Housing for the motor of an underwater thruster; twelve a year. z = 0 is its front end.
- Both ends take a screwed plug with a 55 flange: M52 x 1 thread, within 7.5 of the flange, then a 49.9 spigot to 24. Its two O-rings, 1.5 cord on a 47.6 root, lie 15.5 and 20 from the flange.
- Inside: motor stack up to 48.4 across, whose wire plugs reach z = 159.2. The rear spigot must stay behind them.
- The motor's heat has to reach the water through the wall.
- Outside: a saddle of radius 27.5 and a stainless worm clamp hold it, centred at z = 40 or z = 65, over a length of 24. A robot may be lifted by it: 120 N across the can.
- Depth 5 m, pools and sea, rinsed after use.

Heat and clamping both ask for metal, so the can is aluminium 6061-T6. Drawn tube of 55 x 49 already has the right outside and a bore that clears the 48.4 stack by 0.3 a side. It is sawn, and only its ends are turned. Left bare, it would pit in salt water under the stainless clamp and beside the O-rings, until it leaks. After turning it is therefore anodised all over, 15 microns thick and sealed. Half of that thickness grows out of the metal, which takes 0.015 off the sealing bores and 0.03 off the threads' pitch diameter. The ends are turned larger by as much, and the threads are gauged after anodising.

Each end has 9 mm of M52 x 1 thread, a 2 mm relief, and a 50 bore down to 26 for the O-rings, which it squeezes by 20%. A free ring measures 50.5 and the thread's crests about 50.9, so the ring goes in uncut. A short taper then leads it into the bore.

The length is 184: 159.2 for the motor and its plugs, plus 24 for the rear spigot, with 0.8 to spare.

At the O-rings the wall is 2.5 mm, where 5 m of water gives 0.05 x 27.5 / 2.5 = 0.6 MPa. The relief's 1.4 mm lies outside them, where water can stand on both sides. The nearest saddle starts at z = 28, so the clamp grips the full 3 mm wall and not the sealing bore.

The model, in CadQuery:

```python
"""Motor can, anodised all over; its turned sizes hold after that. Its front end, the brief's z = 0, is drawn at z = 90."""

import cadquery as cq

LEAD = 0.5  # lead-in chamfer
CAN_D, CAN_BORE, CAN_Z, CAN_L = 55, 49, 90, 184
CAN_THREAD_D, CAN_THREAD_L, CAN_SEAL_D, CAN_SEAL_L = 52, 9, 50, 26  # M52 x 1
CAN_RELIEF = 2
TAIL_Z = CAN_Z + CAN_L


def half_section(points):
    """A turned piece's outline from (radius, z) corners."""
    return cq.Workplane("XZ").polyline(points).close()


CAN_END = [(CAN_THREAD_D / 2, 0), (CAN_THREAD_D / 2, CAN_THREAD_L), (CAN_THREAD_D / 2 + 0.1, CAN_THREAD_L), (CAN_THREAD_D / 2 + 0.1, CAN_THREAD_L + CAN_RELIEF),
           (CAN_SEAL_D / 2 + 0.45, CAN_THREAD_L + CAN_RELIEF), (CAN_SEAL_D / 2, CAN_THREAD_L + CAN_RELIEF + 1.5), (CAN_SEAL_D / 2, CAN_SEAL_L), (CAN_BORE / 2, CAN_SEAL_L + LEAD)]

inside = [(r, CAN_Z + z) for r, z in CAN_END] + [(r, TAIL_Z - z) for r, z in CAN_END[::-1]]
can = half_section(inside + [(CAN_D / 2, TAIL_Z), (CAN_D / 2, CAN_Z)]).revolve(360, (0, 0, 0), (0, 1, 0))

result = can
```
